An idler gear in the flat side case of a robot wrist needs a fixed axle. Two equal gears stand opposite each other beside it, so their tooth forces add up to 1.3 kN, and 2.5 kN at peak. From the wrist's middle plane, the housing has a faced seat at 108 mm with a 10 mm reamed hole behind it, which runs 24 mm through the wall into the open gap round the wrist body; the gear's bearing, 17 x 47 x 14 mm, lies from 115 to 129 mm and must not creep along the axle; and the case's cover has a 17 mm blind bore from 142 to 150 mm. The case is filled with grease. Build 400 a year, to be fitted from the cover's side.

Held only by the 10 mm hole, the pin would bend there: 2.5 kN × 14 mm = 35 N·m, or about 360 MPa at peak. So its outer end reaches 7.8 mm into the cover's bore, and the load is shared between both ends. The worst bending is then about 22 N·m in a 17 mm section, near 50 MPa.

The shank is 9.99 mm and slides into the reamed hole. A 22 mm collar, 7 mm thick, stands on the faced seat and sets the bearing's place. The 17 mm journal follows, with a groove for a circlip at 129 mm, so the bearing is caught between collar and ring. The last length is slightly thinner, to enter the cover easily, and stops 0.2 mm short of the bore's floor. The cover therefore closes on its own joint face and still keeps the pin in.

42CrMo4 is turned, grooved and ground. The pin needs no thread, and no press fit in the housing. But a sliding fit doesn't seal: its 0.01 mm of play would let grease seep out along the shank, through the open end of its hole. So shank and hole are wiped free of oil, and the shank is coated with medium-strength retaining compound when it is fitted. The compound fills the play, and sets before the case is filled with grease.

CAD program (build123d, mm):

```python
"""Idler pin."""

import math
from collections import namedtuple
from build123d import *

X, Y, Z = Vector(1, 0, 0), Vector(0, 1, 0), Vector(0, 0, 1)
ORIGIN = Vector(0, 0, 0)
EDGE = 0.5  # chamfer of turned edges and milled rims
SLIP = 0.04  # off the shaft, for a sliding fit
SLIDING_JOURNAL = -0.02
LIGHT_JOURNAL = 0.008
PIN_PLAY = 0.2  # at the end of a pin that a cover shuts in
TRANSFER_X = 113
TRANSFER_W = 18
IDLER_PILOT = 8
SIDE_IN = 84
SIDE_FLOOR = 108
SIDE_OUT = 142
B6303 = (17, 47, 14)


def plane(at, axis):
    """A plane through a point; its x runs along X, or along Y where X is its normal."""
    axis = Vector(axis).normalized()
    return Plane(Vector(at), x_dir=Y if abs(axis.X) > 0.999 else X - axis * axis.X, z_dir=axis)


def polar(at, axis, radius, angle):
    turn = math.radians(angle)
    return plane(at, axis).from_local_coords((radius * math.cos(turn), radius * math.sin(turn), 0))


Round = namedtuple("Round", "outer inner", defaults=((),))  # a turned piece: steps of (diameter, from, to)


def outline(points, mode=Mode.ADD):
    """A polygon in the open sketch; a third number is that corner's radius."""
    corners = [p[:2] for p in points]
    if sum(a[0] * b[1] - a[1] * b[0] for a, b in zip(corners, corners[1:] + corners[:1])) < 0:
        corners.reverse()
    with BuildSketch() as shape:
        Polygon(*corners, align=None)
        for u, v, radius in (p for p in points if len(p) == 3):
            fillet(shape.vertices().sort_by_distance((u, v, 0))[0], radius)
    add(shape.sketch, mode=mode)


def turned(points, at=ORIGIN, axis=Z, mode=Mode.ADD, arc=(0, 360)):
    """An outline of (diameter, height) points, revolved about the axis."""
    out = polar(ORIGIN, axis, 1, arc[0])
    with BuildSketch(Plane(Vector(at), x_dir=out, z_dir=out.cross(axis))) as half:
        outline([(d / 2, *rest) for d, *rest in points])
    revolve(half.sketch, Axis(at, axis), arc[1] - arc[0], mode=mode)


def contour(steps, side):
    """The (diameter, height) points of turned steps, outside (1) or inside (-1), with chamfered edges."""
    points, cut = [], 2 * side * EDGE
    for k, (d, start, end) in enumerate(steps):
        lead = d and (k == 0 or side * (d - steps[k - 1][0]) > 2.5 * EDGE)
        tail = d and (k == len(steps) - 1 or side * (d - steps[k + 1][0]) > 2.5 * EDGE)
        points += [(d - cut, start), (d, start + EDGE)] if lead else [(d, start)]
        points += [(d, end - EDGE), (d - cut, end)] if tail else [(d, end)]
    return points


def lathe(shape):
    inner = shape.inner or [(0, shape.outer[0][1], shape.outer[-1][2])]
    turned(contour(shape.outer, 1) + contour(inner, -1)[::-1])


IDLER_SEAT = TRANSFER_X + 2
IDLER_PIN = Round([(10 + SLIDING_JOURNAL / 2, SIDE_IN + 1, SIDE_FLOOR), (22, SIDE_FLOOR, IDLER_SEAT), (B6303[0] + LIGHT_JOURNAL, IDLER_SEAT, TRANSFER_X + TRANSFER_W + 3),
                   (B6303[0] - SLIP / 2, TRANSFER_X + TRANSFER_W + 3, SIDE_OUT + IDLER_PILOT - PIN_PLAY)])  # the side cover carries its outer end; retaining compound seals its shank
IDLER_GROOVE = (16.2, IDLER_SEAT + B6303[2], 1.1)  # DIN 471 17 x 1


def groove(d, start, width):
    turned([(d, start), (d + 8, start), (d + 8, start + width), (d, start + width)], mode=Mode.SUBTRACT)


with BuildPart() as pin:
    lathe(IDLER_PIN)
    groove(*IDLER_GROOVE)

result = pin.part
```
